The glazed front of a wall clock hangs on a hinge at its right-hand side. This is the leaf that stays on the wooden surround.

Datum: the hinge pin's axis, vertical, with y up from the hinge's middle.
- The surround's flat face lies 2.4 mm behind the axis and reaches 7.8 mm toward the clock's centre, with solid wood behind it. Beyond that lies the dial's recess; the room in front of both reaches 13 mm from the axis.
- The pin is 2.3 mm in diameter and 51 mm long, and is dropped in from above.
- The moving leaf has three knuckles of 4.8 mm diameter, about 8.4 mm long, centred at y −21.25, −4.25 and 12.75. When closed, its flat lies 2.5 mm in front of the surround.
- Load: the open front weighs 9 N, 158 mm from the pin, a moment of 1.4 N·m.
- Opened weekly in a heated room; 300 a year.

The leaf has one constant section, so it can be sawn from drawn brass C360 and then only milled and drilled. A 2.3 mm flat, 10 mm wide, runs into a round knuckle of 4.8 mm diameter. The flat leaves 0.2 mm to the closed moving leaf.

Three gaps of 8.7 mm take the other leaf's knuckles with a little end play. The 2.4 mm pin hole leaves 1.2 mm of wall and is drilled from both ends. With the front open, the outer knuckles, 34 mm apart, carry 1.4 N·m/34 mm, about 41 N each.

Three countersunk holes for 2.5 mm wood screws sit 5.5 mm from the pin, at the middle and 21 mm above and below. The heads must be flush, because the other leaf closes over them. Taken alone, the top screw is pulled with about 1.4 N·m/46.5 mm = 30 N.

The part in FreeCAD (millimetres):

```python
"""Case leaf, with its back on the surround at z = 0: the pin's axis stands at x = 0, z = 2.4, and y is up."""

import math

import FreeCAD as App
import Part
from FreeCAD import Vector

HINGE_L = 51
KNUCKLES = 6
KNUCKLE_R = 2.4
LEAF_T = 2.3
CASE_LEAF_W = 10
PIN_HOLE = 2.4
LEAF_SCREWS = [(-5.5, y) for y in (-21, 0, 21)]


def knuckle_gaps():
    """Middle and width of the gaps that take the other leaf's knuckles."""
    pitch = HINGE_L / KNUCKLES
    return [((k + 0.5) * pitch - HINGE_L / 2, pitch + 0.2) for k in range(0, KNUCKLES, 2)]


def leaf_section(width):
    # the top of the leaf runs into the knuckle just below its centre
    x_meet = -math.sqrt(KNUCKLE_R**2 - (KNUCKLE_R - LEAF_T) ** 2)
    y = -HINGE_L / 2
    start = Vector(0, y, 0)
    meet = Vector(x_meet, y, LEAF_T)
    flats = Part.makePolygon([start, Vector(-width, y, 0), Vector(-width, y, LEAF_T), meet])
    knuckle = Part.Arc(meet, Vector(KNUCKLE_R, y, KNUCKLE_R), start).toShape()
    return Part.Face(Part.Wire(flats.Edges + [knuckle]))


def hinge_leaf(width):
    leaf = leaf_section(width).extrude(Vector(0, HINGE_L, 0))
    cutters = [
        Part.makeCylinder(
            PIN_HOLE / 2, HINGE_L, Vector(0, -HINGE_L / 2, KNUCKLE_R), Vector(0, 1, 0)
        )
    ]
    gap_w = 2 * KNUCKLE_R + 0.6
    for y, gap in knuckle_gaps():
        cutters.append(
            Part.makeBox(gap_w, gap, 2 * KNUCKLE_R + 2, Vector(-gap_w / 2, y - gap / 2, -1))
        )
    for cutter in cutters:
        leaf = leaf.cut(cutter)
    return leaf


result = hinge_leaf(CASE_LEAF_W)
for x, y in LEAF_SCREWS:
    hole = Part.makeCylinder(1.35, LEAF_T + 2, Vector(x, y, -1))
    countersink = Part.makeCone(0, 2.5, 2.5, Vector(x, y, LEAF_T - 2.5))
    result = result.cut(hole).cut(countersink)

Part.show(result)
```
